Please design the hinged cover over one terminal of a current transformer. It must open past 90 degrees, stay up by itself with the case upright, and never come off.

Datum is the hinge axis, with x toward the free edge and z up, in mm. The case offers:
- end walls 14.7 either side of the middle, with pivot windows 2 wide and 2.4 high;
- conical snap recesses in those walls at x 14.7, z -5.1, 1.3 wide and 0.7 deep;
- a barrier to rest on at x 12.3 to 13.3, z 1.4;
- a rating panel whose wall stands at x -4.9 and whose top is at z 2.7;
- an outer side at x 18.6, with a finger scoop below the edge.

It is opened by finger, indoors, at -10 to 40 °C. We need 100,000 a year.

Springy catches and pivots in one piece point to moulded nylon, here a flame-retardant grade without glass. The plate is 1.3 thick and 28.8 long, which leaves 0.3 at each end wall. Pins of 1.8 diameter stand on two lugs and reach 1.4 into the pivot windows.

The beads stand 0.7 proud, so each catch must bend 0.4 to pass the wall. At 1.1 thick and 6.5 long its strain is 3 x 1.1 x 0.4 / (2 x 6.5²) = 1.6%, which nylon takes repeatedly.

Behind the hinge the plate is cut short: its corner swings within 4.8 of the axis and clears the panel's wall. The plate's top then meets the panel's edge at 122 degrees, past centre, so the cover stays up. A lip along the free edge, 1.1 thick, gives the finger something to pull.

CAD program (FreeCAD, mm):

```python
"""Terminal cover. The hinge is the Y axis; the lip lies toward +X."""

from math import radians, tan
import FreeCAD as App
import Part
from FreeCAD import Vector

HEIGHT = 78
HINGE_X = 12.4
HINGE_Z = 75.3
COVER_IN, COVER_OUT, COVER_W, COVER_T, COVER_R = 8.5, 30.4, 28.8, 1.3, 0.6
COVER_HOLE, COVER_HOLE_Y = 2.8, 11.4
LIP_Z, LIP_T, LIP_LEAN = 73.3, 1.1, 0.1
PIN_D, PIN_L, PIN_LEAD, LUG_R, LUG_T, LUG_DRAFT = 1.8, 1.7, 0.3, 1.6, 1.3, 3.5
BEAD_X, BEAD_Z, BEAD_D, BEAD_TIP, BEAD_H, CATCH_R, CATCH_T = 27.1, 70.2, 1.3, 0.2, 0.7, 0.7, 1.1

tail, tip, bead = COVER_IN - HINGE_X, COVER_OUT - HINGE_X, (BEAD_X - HINGE_X, BEAD_Z - HINGE_Z)
top, under, low = HEIGHT - HINGE_Z, HEIGHT - COVER_T - HINGE_Z, LIP_Z - HINGE_Z
side = -COVER_W / 2

profile = [(tail, top), (tail, under), (tip - LIP_T - LIP_LEAN, under), (tip - LIP_T, low),
           (tip - LIP_T / 2, low), (tip, low + COVER_R), (tip - LIP_LEAN, top), (tail, top)]
outline = Part.makePolygon([Vector(x, side, z) for x, z in profile])
cover = Part.Face(outline).extrude(Vector(0, COVER_W, 0))
cover = cover.makeFillet(COVER_R, [e for e in cover.Edges if e.CenterOfMass.z > top - 0.01])
for y in (-COVER_HOLE_Y, COVER_HOLE_Y):
    corner = Vector(-COVER_HOLE / 2, y - COVER_HOLE / 2, under)
    cover = cover.cut(Part.makeBox(COVER_HOLE, COVER_HOLE, COVER_T, corner))

# hinge lug with its pin, springy catch with its bead
fittings = []
for (x, z), r, thick in (((0, 0), LUG_R, LUG_T), (bead, CATCH_R, CATCH_T)):
    length = under - z
    root = r + length * tan(radians(LUG_DRAFT))
    left, right = Vector(x - r, side, z), Vector(x + r, side, z)
    arc = Part.Arc(left, Vector(x, side, z - r), right).toShape()
    flanks = Part.makePolygon([right, Vector(x + root, side, under), Vector(x - root, side, under), left])
    fittings.append(Part.Face(Part.Wire([arc] + flanks.Edges)).extrude(Vector(0, thick, 0)))

outward = Vector(0, -1, 0)
pin = Part.makeCylinder(PIN_D / 2, PIN_L, Vector(0, side, 0), outward)
pin = pin.makeChamfer(PIN_LEAD, [min(pin.Edges, key=lambda e: e.CenterOfMass.y)])
fittings.append(pin)
fittings.append(Part.makeCone(BEAD_D / 2, BEAD_TIP / 2, BEAD_H, Vector(bead[0], side, bead[1]), outward))
fittings += [s.mirror(Vector(0, 0, 0), Vector(0, 1, 0)) for s in fittings]

result = cover.multiFuse(fittings).removeSplitter()
Part.show(result)
```
